A servo's output gear has to turn the shaft of a position sensor with no play between them, while the gear can still be lifted off by hand. The gear offers a round-ended pocket in its underside, 7.8 mm long, 4.0 mm wide and 1.5 mm deep. The sensor's 3 mm shaft enters from below, on the same axis, with two flats that leave a blade 2.0 mm thick. Only the sensor's light friction is transmitted, over 100° each way, in a greased space that gets warm. The yearly need is 30,000.

Any clearance on the blade would show up as dead band, so this part grips it with springs. It is moulded in acetal, which is elastic, slides well and keeps its shape in grease.

The round ends are 0.04 mm larger than the pocket and hold by a light press. Between them, a 6.0 mm window leaves two jaws, each 0.8 mm thick. The window is 1.86 mm wide, so the 2.0 mm blade pushes each jaw out by 0.07 mm. As a beam held at both ends, a jaw answers with about 10 N, which a hand pull overcomes.

The jaws need room to bend, so the sides are cut flat to 3.46 mm, 0.27 mm clear of the pocket on each side. A tapered mouth guides the blade in from below, and the upper edge is chamfered for pressing into the gear.

CAD program (OpenSCAD, mm):

```openscad
// Feedback coupler. Its round ends are pressed into the pocket; its sides are the two jaws.

$fn = 96;
eps = 0.01;

LEAD_IN = 0.3;
LEAD_SLOPE = 0.1;  // what the tapered mouth adds to the window on each side
BEARING_W = 3.0;
Z_LOWER = 24.6;
RING_RELIEF = 0.2;
Z_COUPLER = Z_LOWER + BEARING_W + RING_RELIEF;
// the pocket for the potentiometer's coupler
KEY_W = 4.0;
KEY_L = 7.8;
Z_KEY = 29.3;
COUPLER_PRESS = 0.04;
COUPLER_GRIP = 0.14;
JAW_T = 0.8;
JAW_L = 6.0;
POT_SHAFT = 3.0;
POT_BLADE = 2.0;

width = POT_BLADE - COUPLER_GRIP;
height = Z_KEY - Z_COUPLER;
edge = LEAD_IN / 2;

// The window between the coupler's jaws, with its lead-in for the potentiometer's blade.
module coupler_window() {
    r = width / 4;
    translate([0, 0, -eps])
        linear_extrude(height + 2 * eps)
            offset(r) square([JAW_L - 2 * r, width - 2 * r], center = true);

    // the taper runs on by eps at both ends
    run = eps * LEAD_SLOPE / LEAD_IN;
    low = width / 2 + LEAD_SLOPE + run;
    high = width / 2 - run;
    rotate([90, 0, 90])
        linear_extrude(POT_SHAFT, center = true)
            polygon([[-low, -eps], [low, -eps], [high, LEAD_IN + eps], [-high, LEAD_IN + eps]]);
}

// The slot-shaped body with its top edge chamfered.
module round_ends() {
    r = (KEY_W + COUPLER_PRESS) / 2;
    x = (KEY_L + COUPLER_PRESS) / 2 - r;
    hull()
        for (side = [-1, 1])
            translate([side * x, 0, 0]) {
                cylinder(r = r, h = height - edge);
                translate([0, 0, height - edge])
                    cylinder(r1 = r, r2 = r - edge, h = edge);
            }
}

// The flat sides of the jaws, chamfered at the top.
module jaw_sides() {
    y = width / 2 + JAW_T;
    top = y - edge - eps;
    rotate([90, 0, 90])
        linear_extrude(2 * KEY_L, center = true)
            polygon([
                [-y, -eps], [y, -eps], [y, height - edge],
                [top, height + eps], [-top, height + eps], [-y, height - edge]
            ]);
}

module coupler() {
    difference() {
        intersection() {
            round_ends();
            jaw_sides();
        }
        coupler_window();
    }
}

coupler();
```
